In a force-feedback glove, a thin rod pushes on a fingertip from the palm. This part spreads that push to both sides of the finger. Datum: the fingertip's hinge axis, square to the rod's line.

- Two small metal sleeves sit on the hinge, 10.5 mm to each side of the rod's line. Each is open toward the rod, with a 1.6 mm bore that ends 1.3 mm short of the axis.
- The rod ends in a 2.8 mm collar with a slot across it, 1.6 mm wide. The collar can stand 9 to 13 mm from the axis.
- All three joints are silver-brazed, and the heat softens hardened metal nearby.
- Push or pull: 16 N in use, 50 N in abuse, half on each sleeve's pin, 8.1 mm from the rod's line.
- It should be slim and light, with no sharp edges near the skin.
- 50 a year.

Slots and bores of 1.6 mm call for round wire of 1.5 mm, with the rest left for braze. So the fork is one length of stainless spring wire, bent in one plane, with no joints of its own.

The worst section is beside the rod's collar. Half of 50 N acts 8.1 − 1.4 = 6.7 mm away, which gives 168 N mm; divided by the wire's 0.33 mm³ that is about 510 MPa. Next to the braze the wire keeps about 800. A 1.2 mm wire would see about 990 MPa and bend.

The middle is a shallow vee whose corner lies 11 mm from the hinge axis. From it the arms slope 2.5 mm toward the fingertip, then turn into two straight, parallel legs, 21 mm apart, that bottom in the sleeves. All three bends have a 2.3 mm centreline radius, so one tool makes them.

CAD program (CadQuery, mm):

```python
"""Finger fork."""

import cadquery as cq

WIRE_D, WIRE_BEND_R = 1.5, 2.3  # 50 N gives 510 MPa beside the rod's collar; next to the braze the wire keeps about 800
FERRULE_FLOOR = -1.3
FINGER_TIP = dict(depth=11, vee=2.5, half=10.5)  # the fork's depth, vee and half width


def wire_along(path, d):
    start = cq.Plane(origin=path.startPoint(), normal=path.tangentAt(0))
    return cq.Workplane(start).circle(d / 2).sweep(path)


def fork_corners(depth, vee, half):
    """The wire's corners (x, z) about the fingertip hinge; its legs bottom in their ferrules."""
    leg = [(half, vee - depth), (half, FERRULE_FLOOR)]
    return [*[(-x, z) for x, z in leg[::-1]], (0, -depth), *leg]


corners = [cq.Vector(x, 0, z) for x, z in fork_corners(**FINGER_TIP)]
path = cq.Wire.makePolygon(corners).fillet(WIRE_BEND_R)

result = wire_along(path, WIRE_D)
```
